At the heart of a drone's rotor motor, this part carries the windings and both shaft bearings, and stands on the arm's motor mount. Heights are from the mount's top face. The mount's 3 mm deck has an 18.2 mm hole in the middle and four holes for M3 screws, driven from below, on a 35 mm circle. The bearings are 6 × 13 × 5 mm and lie from -0.5 to 4.5 and from 19 to 24 mm. The stator has an 18 mm bore and stands from 10 to 20 mm; its coils reach down to 7 mm outside a radius of 17.5 mm. Phase leads pass through the deck 15 mm from the axis, midway between two screws. The shaft pulls upward on the lower bearing with 50 N, bends to and fro with 3 N m and reacts up to 1.6 N m of torque. Cooling air must pass. Make 1,800 a year.

Everything here is round about one axis except the feet, so it is turned from 6061 bar, and the feet are milled and tapped afterwards.

The 3 N m of bending becomes 3,000 / 19.5 = 154 N on each bearing, which a light press fit in aluminium holds. A tube between stator and bearings has 2.5 mm of wall. Between the seats the bore narrows to 11.6 mm. The lower step, at 4.5 mm, takes the rotor's upward pull from the lower bearing's outer ring.

Outside, a collar of 21 mm diameter ends at 10 mm and sets the stator's height. Below the deck's top the tube goes on for 3 mm as a spigot, which centres the motor in the mount.

Four feet, 8 mm wide and 5 mm high, reach the screws and stay 2 mm under the coils. The gaps between them leave room for the phase leads and the air.

The part in OpenSCAD (millimetres):

```openscad
// Motor base.

$fn = 96;
eps = 0.01;

BEARING_PRESS = 0.012;
MOUNT_DECK = 3;
FOOT_R = 17.5;
FOOT_H = 5;
FOOT_W = 8;
STATOR_BORE = 18;
STACK_LOW = 10;
ROTOR_BEARING = [6, 13, 5];
BEARINGS_Z = [-0.5, 19];

MOTOR_SCREWS = [for (k = [0:3]) FOOT_R * [cos(45 + 90 * k), sin(45 + 90 * k)]];

bore = (ROTOR_BEARING[1] - BEARING_PRESS) / 2;
r = STATOR_BORE / 2;
low = -MOUNT_DECK;
top = BEARINGS_Z[1] + ROTOR_BEARING[2];
rim = FOOT_R + FOOT_W / 2 + 0.5;
step = BEARINGS_Z[0] + ROTOR_BEARING[2];

module turned(profile) {
    rotate_extrude() polygon(profile);
}

module slot(length, width) {
    hull()
        for (x = [-length / 2, length / 2])
            translate([x, 0]) circle(d = width);
}

module feet() {
    offset(r = -3.5) offset(delta = 3.5) {
        for (angle = [45, 135])
            rotate(angle) slot(2 * FOOT_R, FOOT_W);
        circle(r + 2.5);
    }
}

difference() {
    intersection() {
        turned([
            [bore + 0.3, low], [r - 0.3, low], [r, low + 0.3], [r, 0],
            [rim, 0], [rim, FOOT_H], [r + 1.5, FOOT_H], [r + 1.5, STACK_LOW],
            [r - 0.02, STACK_LOW], [r - 0.02, top - 0.3], [r - 0.32, top],
            [bore + 0.3, top], [bore, top - 0.3], [bore, BEARINGS_Z[1]],
            [bore - 0.7, BEARINGS_Z[1]], [bore - 0.7, step], [bore, step],
            [bore, low + 0.3]
        ]);
        translate([0, 0, low - 1])
            linear_extrude(top - low + 2) feet();
    }
    for (p = MOTOR_SCREWS)
        translate([p[0], p[1], -eps])
            cylinder(d = 3, h = FOOT_H + 2 * eps);
}
```
